The cap closes the top of an outdoor porcelain bushing against oil at 1 bar, round a 30 mm live copper rod. From the porcelain's flat top, which is 84 mm across with a 41 mm bore and may be fired 3% large, a rubber gasket of 87.5 x 56 x 4 mm fills the first 3.2 mm when pressed; at 22.2 mm a ring bears down with 11.7 kN on a land from 61 to 70 mm diameter, and inside that land a rubber ring is squeezed against both rod and cap. Air that gathers round the rod must be bled sideways through an M6 screw with a 12 mm sealing washer, and 3,000 caps are needed each year.

Brass forges close to this shape, resists weather and needs turning only on the seal faces and bore. The cap is 100 mm across and 25 mm high. A recess 88 mm wide and 6 mm deep holds the gasket and overlaps the porcelain by 2.8 mm. Its 2 mm of radial room still accepts a head fired 3% large.

The bore is 33 mm, which leaves a 1.5 mm air way round the rod. Its top 5 mm narrows to a 30.5 mm lip, which centres the cap and, with a gap of only 0.25 mm, backs the rubber ring.

A 3 mm radial drilling meets the air way 14 mm above the cap's underside. Outside it is tapped M6, 12 mm deep, in a flat boss 22 mm wide at that height, with a 13 mm spot face so that the washer seats squarely. Outer walls have 3° of draft.

CAD program (build123d, mm):

```python
"""Cap. Z = 0 is its underside, 2.8 mm below the porcelain's flat top."""

from math import radians, tan
from build123d import *

def slope(degrees):
    return tan(radians(degrees))


DRAFT = 3
CAP_R, CAP_H, CAP_SHOULDER, CAP_ROUND, CAP_STEP_R = 50, 25, 19, 11, 40
CAP_BORE, RECESS_R, RECESS_H = 33, 44, 6
LIP_BORE, LIP_H = 30.5, 5  # centres the cap on the rod and backs the ring gasket
VENT_H, VENT_BOSS_W, VENT_SEAT, VENT_SPOT_D = 14, 21, 48.5, 13
VENT_D, VENT_PITCH, VENT_TAP, VENT_DRILL, VENT_WAY_D = 6, 1, 12, 15, 3


def outline(plane, *corners):
    """A face through the corners; a third number rounds that corner."""
    with BuildSketch() as sketch:
        with BuildLine():
            Polyline([c[:2] for c in corners], close=True)
        make_face()
        for u, v, radius in (c for c in corners if len(c) == 3):
            fillet(sketch.vertices().sort_by_distance((u, v))[0], radius)
    return plane * sketch.face()


def mirrored(*corners):
    """The corners of the right half, followed by those of the left."""
    return [*corners, *[(-u, *rest) for u, *rest in reversed(corners)]]


def drilled(d, depth):
    """A blind hole down from z = 0, with the point of a 140 degree drill."""
    return Solid.revolve(outline(Plane.XZ, (0, 0), (0, -depth - d / 2 * slope(20)), (d / 2, -depth), (d / 2, 0)), 360, Axis.Z)


def cap_forging(stock=1):
    with BuildPart() as forging:
        revolve(outline(Plane.XZ, (0, RECESS_H - stock), (RECESS_R - 2 * stock, RECESS_H - stock, 2), (RECESS_R - stock, -stock, 1),
                        (CAP_R, -stock), (CAP_R - (CAP_SHOULDER + stock) * slope(DRAFT), CAP_SHOULDER, CAP_ROUND),
                        (CAP_STEP_R, CAP_H - 3, 1), (CAP_STEP_R - 0.5, CAP_H + stock, 2), (0, CAP_H + stock)))
        half, top = VENT_BOSS_W / 2, VENT_H + VENT_BOSS_W / 2  # vent boss
        face = Plane((CAP_R + 0.5, 0, 0), x_dir=(0, 1, 0), z_dir=(1, 0, slope(DRAFT)))
        arch = outline(face, *mirrored((half + top * slope(DRAFT), -2 * stock), (half, top, half - 0.5)))
        boss = extrude(arch, 15, dir=(-1, 0, 0), mode=Mode.PRIVATE)
        add(boss - Solid.make_cylinder(RECESS_R + stock, RECESS_H + 2 * stock, Plane.XY.offset(-2 * stock)))
        split(bisect_by=Plane.XY.offset(-stock))
    return forging.part


with BuildPart() as cap:
    add(cap_forging())
    split(bisect_by=Plane.XY)
    split(bisect_by=Plane.XY.offset(CAP_H), keep=Keep.BOTTOM)
    Cylinder(RECESS_R, 2 * RECESS_H, mode=Mode.SUBTRACT)
    Cylinder(CAP_BORE / 2, 2 * (CAP_H - LIP_H), mode=Mode.SUBTRACT)
    Hole(LIP_BORE / 2)
    with Locations(Plane.YZ.offset(VENT_SEAT) * Pos(0, VENT_H)):
        Cylinder(VENT_SPOT_D / 2, 5, align=(Align.CENTER, Align.CENTER, Align.MIN), mode=Mode.SUBTRACT)
        Hole(VENT_D / 2, VENT_TAP)
        add(drilled(VENT_D - VENT_PITCH, VENT_DRILL), mode=Mode.SUBTRACT)
        Hole(VENT_WAY_D / 2, VENT_SEAT)

result = cap.part
```
